Inside a mowing robot's sealed hull, this part carries the circuit boards above the battery. Datum: the middle of its four supports; x across, y aft.

- Supports: M5 pillars at (±106, ±45).
- Main board: 120 × 160 mm, centred at (−40, −8), with six M3 holes: one near each corner and two halfway along its sides.
- Modules of 60 × 76, 60 × 36 and 60 × 32 mm, centred at (64, −47), (64, 17) and (64, 59), with four M3 holes each. All holes lie 4.5 mm from the edges.
- Three cables from the rear need holding at y = 121, x = −14, 14 and 42, in P-clips of 6, 3 and 3 mm. The clips' M4 studs stand 11, 9.5 and 9.5 mm from the cables, towards −x.
- A battery sensor's lead comes up at (−48, 82).
- The battery's top lies 3 mm below. The hull leaves ±120 mm in front as far as y = 64, then slants in to ±60 mm at y = 94 and stays so aft of it.
- About 0.5 kg of boards, shaken all day.
- 100 a year.

A flat sheet does it. With 3 mm above the battery there is no room for folded edges or nuts below, so standoffs and studs are clinched into 4.2 and 4 mm holes and end flush. That asks for a soft, ductile sheet: 5052 aluminium, 3.04 mm thick, stiff enough for half a kilogram between four pillars.

The outline follows boards and hull. It is 228 mm wide in front and narrows to a tail 112 mm wide, which reaches back far enough for the three cable clips. So the cables are held before they turn up to their plugs.

Two standoffs, at (−95.5, 67.5) and (89.5, 70.5), set the place of the slanting edges. A standoff clinched into a 4.2 mm hole wants 6 mm from its centre to the edge, or the edge bulges and the grip weakens. With the edges 1 mm further forward these two would have only 5.1 mm. Here they have 6.04 mm, and more than 1 mm is left between tray and hull.

Under the main board an opening of 80 × 118 mm takes out about 75 g. A 12 mm hole passes the battery sensor's lead. Outline and holes are laser-cut in one go, with no bending and no tool to pay for.

The model, in FreeCAD:

```python
"""Tray. The middle of its four supports lies at (0, 133), its underside at z = 0."""

import math
import FreeCAD as App
import Part
from FreeCAD import Vector

SIDES = (1, -1)


def box(x0, x1, y0, y1, radius):
    return [(x0, y0, radius), (x1, y0, radius), (x1, y1, radius), (x0, y1, radius)]


def both(half):
    """A half outline with its mirror image."""
    return [*half, *[(-u, v, r) for u, v, r in reversed(half)]]


PLATE = 3.04
BATTERY_STUDS = [(s * 106, y) for s in SIDES for y in (88, 178)]
TRAY_PLAN = [(114, 42, 8), (114, 198, 8), (56, 227, 8), (56, 262, 8)]  # the slanting edges stay 6 mm from the standoffs' centres
BOARD, COMPUTER, RECEIVER, TRACKER = (-40, 125, 120, 160), (64, 86, 60, 76), (64, 150, 60, 36), (64, 192, 60, 32)  # x, y, width, length
BOARD_SCREWS = [(x + s * (w / 2 - 4.5), y + t * (l / 2 - 4.5)) for x, y, w, l in (BOARD, COMPUTER, RECEIVER, TRACKER) for s in SIDES for t in SIDES]
BOARD_SCREWS += [(BOARD[0] + s * (BOARD[2] / 2 - 4.5), BOARD[1]) for s in SIDES]
TRAY_CLIPS = [(-14, 254), (14, 254), (42, 254)]
LARGE_CLIP = 6
SMALL_CLIP = 3
CLIP_REACH = {d: 8 + d / 2 for d in (LARGE_CLIP, SMALL_CLIP)}
TRAY_CLIP_SIZES, THERMISTOR_WAY = [LARGE_CLIP, SMALL_CLIP, SMALL_CLIP], (-48, 215)


def outline(corners):
    """A face from corners (u, v, radius)."""
    spots = [Vector(u, v, 0) for u, v, radius in corners]
    arcs = []
    for k, (spot, corner) in enumerate(zip(spots, corners)):
        into = (spot - spots[k - 1]).normalize()
        out = (spots[(k + 1) % len(spots)] - spot).normalize()
        turn = into.getAngle(out)
        radius = corner[2]
        reach = radius * math.tan(turn / 2)
        middle = spot + (out - into).normalize() * (radius / math.cos(turn / 2) - radius)
        arcs.append((spot - into * reach, middle, spot + out * reach))
    edges = []
    for k, (start, middle, end) in enumerate(arcs):
        edges.append(Part.LineSegment(arcs[k - 1][2], start).toShape())
        edges.append(Part.Arc(start, middle, end).toShape())
    return Part.Face(Part.Wire(edges))


TRAY_STUDS = [(x - CLIP_REACH[d], y) for (x, y), d in zip(TRAY_CLIPS, TRAY_CLIP_SIZES)]

tray = outline(both(TRAY_PLAN)).extrude(Vector(0, 0, PLATE))
cuts = [outline(box(-80, 0, 66, 184, 12)).extrude(Vector(0, 0, PLATE))]
for d, places in ((5.5, BATTERY_STUDS), (4.2, BOARD_SCREWS), (4, TRAY_STUDS), (12, [THERMISTOR_WAY])):
    for x, y in places:
        cuts.append(Part.makeCylinder(d / 2, PLATE, Vector(x, y, 0)))

result = tray.cut(cuts)
Part.show(result)
```
